- Joins the covers at a robot's corner from behind, and holds the lamp board behind a lens.
- Datum: floor under the robot's centre; nose at −y.
- Covers: nose panel, flank, brow and lens, all 3 mm thick and flush outside. Their seams meet within (88, −462, 66.5), (255, −404, 197), (320, −347, 179) and (333, −342, 66.5), and are to be bonded to this part. From z 184 up, the tip of a fifth cover, the top shell, also lies in front of this part; strips elsewhere hold it.
- Lamp board: 92 x 24 mm, upright, 18 mm behind the outer surface at (250, −418, 102), facing 30° outward from straight ahead. LEDs fill 72 x 21 mm. Two 2.9 mm tapping screws at ±41 mm, from behind.
- At the other end of the robot, this part sits turned by 180° about the vertical axis, and the panel is removable. An M4 bonding nut with a 6.4 mm collar sits behind this part there at x −165, z 121, which is x 165 on the part as drawn at the nose.
- Light knocks; indoors. 800 a year.

Four covers and the tip of a fifth meet here, so the housing is first a backing plate. It follows their inner surface 0.2 mm away, for the glue, and is 2.5 mm thick. It laps behind the seams between these covers.

The lamp needs depth, so a tub is sunk into the plate. It measures 110 x 44 mm at the level of the outer surface, and its walls slope at 15°, which spreads the light and frees the part from the mould. The tub's floor has a 72 x 21 mm window for the LEDs, and the board screws to its back.

Two bosses with 2.3 mm pilot holes stand 6 mm above that floor, since 2.5 mm alone would hold too little thread. A round ear of 13 mm radius carries the bonding nut, with an 8.5 mm hole for its collar.

Injection-moulded ABS suits the curved plate and the bosses, and bonds well. One shape serves both ends of the robot; where the panel is glued, the ear's hole stays empty.

The model, in build123d:

```python
"""Left lamp housing."""

import functools
import math
from build123d import *

UP = (Align.CENTER, Align.CENTER, Align.MIN)
Z = Vector(0, 0, 1)
SIDES = (1, -1)  # the robot's left, then its right
TOP = 277
HEM = 66.5
BOND, BACK = 3.2, 5.7  # depths of the glue face and the back of what is bonded inside
SKIN_ROWS = [  # ties of the centre line, the hood's crease and the flank's edge, from the foot to the middle of the top
    ((0, 467, 20), (250, 417, 20), (339, 340, 20)),
    ((0, 465, 100), (255, 416, 100), (340, 335, 100)),
    ((0, 461, 170), (258, 412, 170), (341, 322, 170)),
    ((0, 436, 228), (262, 392, 230), (342, 304, 220)),
    ((0, 398, TOP), (272, 361, TOP), (344, 280, 254)),
    ((0, 349, TOP), (280, 316, TOP), (348, 236, 262)),
    ((0, 250, TOP), (293, 220, TOP), (350, 170, 263)),
    ((0, 120, TOP), (308, 110, TOP), (350, 85, 263)),
    ((0, 0, TOP), (311, 0, TOP), (350, 0, 263)),
]
HOOD_FULLNESS, FACET_CROWN = 0.58, 0.035
FLANK_X, FLANK_LEAN, FLANK_FLAT, FLANK_R = 356, 2, 215, 470
LINING_T = 2.5  # wall of the mouldings behind the skin
LAMP_X, LAMP_Z, LAMP_SUNK = 250, 102, 18  # the lamp board behind each lens
LAMP_WINDOW = (72, 21)
LAMP_SCREWS = [(-41, 0), (41, 0)]
LAMP_TUB, LAMP_FLARE = (110, 44, 12), 15
LAMP_LAP = [(88, -462, HEM, 0), (255, -404, 197, 12), (320, -347, 179, 12), (333, -342, HEM, 0)]  # outline of the housing behind lens and brow
STRIP_SCREW_AT, LAMP_SCREW_AT, PANEL_EAR, PANEL_NUT_HOLE = (110, 267), (165, 121), 13, 7.5  # four screws hold the tail panel
PILOT, PILOT_BOSS = 2.3, 6.5  # for 2.9 tapping screws


def rounded(corners, grow=0.0):
    """A face from its (x, y) or (x, y, radius) corners, grown all round."""
    face = Face(Wire.make_polygon([c[:2] for c in corners]))
    for x, y, r in (c for c in corners if c[2:] and c[2]):
        face = face.fillet_2d(r, [face.vertices().sort_by_distance((x, y, 0))[0]])
    if grow:
        face = Face(face.outer_wire().offset_2d(grow))
    return face if face.normal_at().Z > 0 else -face


def arch(column, t):
    """A point on one of the three long lines of the skin; t counts ties from the nose's foot to the tail's."""
    half = [Vector(*row[column]) for row in SKIN_ROWS]
    ties = [Vector(p.X, -p.Y, p.Z) for p in half] + half[-2::-1]
    ties = [ties[0] * 2 - ties[1], *ties, ties[-1] * 2 - ties[-2]]
    k = min(max(int(t), 0), len(ties) - 4)
    t -= k
    shares = ((1 - t) ** 3, 3 * t**3 - 6 * t**2 + 4, -3 * t**3 + 3 * t**2 + 3 * t + 1, t**3)
    return sum((p * (w / 6) for p, w in zip(ties[k:], shares)), Vector())


def hood_point(u, t):
    """Nose, top and tail: u runs from one crease (-1) to the other (1)."""
    middle, crease = arch(0, t), arch(1, t)
    p = middle + (crease - middle) * ((1 - HOOD_FULLNESS) * u**2 + HOOD_FULLNESS * u**4)
    return Vector(u * crease.X, p.Y, p.Z)


def facet_point(u, t):
    """The crowned facet from the crease (0) to the flank's edge (1)."""
    crease, edge = arch(1, t), arch(2, t)
    out = (edge - crease).cross(arch(1, t + 0.01) + arch(2, t + 0.01) - crease - edge).normalized()
    return crease + (edge - crease) * u + out * ((edge - crease).length * FACET_CROWN * 4 * u * (1 - u))


def normal(surface, u, t):
    return (surface(u + 0.001, t) - surface(u - 0.001, t)).cross(surface(u, t + 0.001) - surface(u, t - 0.001)).normalized()


def on_nose(x, z):
    """The plane that touches the nose at x and z."""
    low, high = 0, 5
    while high - low > 1e-6:
        t = (low + high) / 2
        u = x / arch(1, t).X
        low, high = (t, high) if hood_point(u, t).Z < z else (low, t)
    out = normal(hood_point, u, t)
    return Plane(hood_point(u, t), Z.cross(out), out)


@functools.cache
def skin(depth=0.0):
    """The whole body as one solid, or what lies depth under its surface."""
    stations = [k / 2 for k in range(4 * len(SKIN_ROWS) - 3)]
    foot = SKIN_ROWS[0][0][2]

    def rib(points, side=1, x=None):
        points = [Vector(side * (x or p.X), p.Y, p.Z if 0 < k < len(points) - 1 else foot) for k, p in enumerate(points)]
        return Edge.make_spline(points, parameters=stations)

    def sunk(surface, u):
        return [surface(u, t) - normal(surface, u, t) * depth for t in stations]

    def plan(z):
        x, ys = FLANK_X - depth - (z - HEM) * math.tan(math.radians(FLANK_LEAN)), range(-480, 481, 30)
        flanks = [Edge.make_spline([Vector(s * (x - max(abs(y) - FLANK_FLAT, 0) ** 2 / (2 * FLANK_R)), y, z) for y in ys], parameters=list(ys)) for s in SIDES]
        return Wire([*flanks, *(Edge.make_line(flanks[0] @ k, flanks[1] @ k) for k in (0, 1))])

    crease = []
    for t in stations:
        a, b = normal(hood_point, 1, t), normal(facet_point, 0, t)
        crease.append(hood_point(1, t) - (a + b) * (depth / (1 + a.dot(b))))
    facet = [crease, *(sunk(facet_point, u) for u in (0.45, 0.9, 1.35))]
    ends = [rib(facet[-1], side, FLANK_X + 30) for side in SIDES]
    lofts = [[rib(crease, -1), *(rib(sunk(hood_point, k / 5)) for k in range(-4, 5)), rib(crease)]]
    for side, end in zip(SIDES, ends):
        lofts += [[rib(row, side) for row in facet], [rib(facet[-1], side), end]]
    faces = [Shell.make_loft([Wire([e]) for e in ribs]).face() for ribs in lofts]
    sills = [Edge.make_line(e @ 0, e @ 1) for e in ends]
    bottom = Face(Wire(sills + [e for f in faces for e in f.edges() if abs((e @ 0.5).Z - foot) < 0.01]))
    arches = Solid(Shell([*faces, bottom, *(Face(Wire(pair)) for pair in zip(ends, sills))])).fix()
    return (arches & Solid.make_loft([plan(foot + 10), plan(TOP + 20)], ruled=True)).solid()


STRIP_SCREW_VIEWS, LAMP_SCREW_VIEWS = ([on_nose(s * x, z) for s in SIDES] for x, z in (STRIP_SCREW_AT, LAMP_SCREW_AT))
LAMP_TOUCH = on_nose(LAMP_X, LAMP_Z)
LAMP_VIEW = Plane(LAMP_TOUCH.origin, LAMP_TOUCH.x_dir, LAMP_TOUCH.x_dir.cross(Z)).offset(-LAMP_SUNK)


def outline_in(view, corners, grow=0.0):
    return rounded([(*tuple(view.to_local_coords(Vector(*c[:3])))[:2], c[3]) for c in corners], grow)


def lining(view, outline):
    return Solid.extrude(view.offset(-70) * outline, view.z_dir * 90) - skin(BACK)


def behind(view):
    return Plane(view.origin, view.x_dir, -view.z_dir)


def tub(view, size, depth, draft, grow=0.0):
    """A block of (width, height, corner radius), grown all round, that narrows from the view's plane to that depth."""
    with BuildPart() as p:
        with BuildSketch(behind(view)):
            RectangleRounded(size[0] + 2 * grow, size[1] + 2 * grow, size[2] + grow)
        extrude(amount=depth, taper=draft)
    return p.part


def nut_spot(view, screw):
    """Where a screw of the tail panel passes through a lining, in the lining's view."""
    return tuple(view.to_local_coords(screw.offset(-(BOND + BACK) / 2).origin))[:2]


def bonded(room, hollow):
    with BuildPart() as p:
        add(room)
        add(skin(BOND), mode=Mode.INTERSECT)
        if hollow:
            add(hollow, mode=Mode.SUBTRACT)
    return p.part


def lamp_housing_form():
    """A plate that laps behind panel, flank, brow, lens and the top shell's tip, with a tub whose floor carries the lamp board."""
    mouth = LAMP_VIEW.offset(LAMP_SUNK)
    with BuildSketch() as lap:
        add(outline_in(LAMP_VIEW, LAMP_LAP))
        with Locations(nut_spot(LAMP_VIEW, LAMP_SCREW_VIEWS[0])):
            Circle(PANEL_EAR)
            Circle(PANEL_NUT_HOLE / 2 + 0.5, mode=Mode.SUBTRACT)
    with BuildPart() as room:
        add(lining(LAMP_VIEW, lap.face()))
        add(tub(mouth, LAMP_TUB, LAMP_SUNK, LAMP_FLARE, LINING_T))
        with Locations(LAMP_VIEW):
            Box(*LAMP_WINDOW, 2 * LINING_T, align=UP, mode=Mode.SUBTRACT)
            with Locations(*LAMP_SCREWS):
                Hole(PILOT / 2, 10)
    with BuildPart() as hollow:
        add(tub(mouth, LAMP_TUB, LAMP_SUNK - LINING_T, LAMP_FLARE))
        with Locations(LAMP_VIEW):
            with Locations(*LAMP_SCREWS):
                Cone(PILOT_BOSS / 2 + 0.2, PILOT_BOSS / 2, 8.5, align=UP, mode=Mode.SUBTRACT)
    return room.part, hollow.part


@functools.cache
def make_left_lamp_housing():
    return bonded(*lamp_housing_form())


result = make_left_lamp_housing()
```
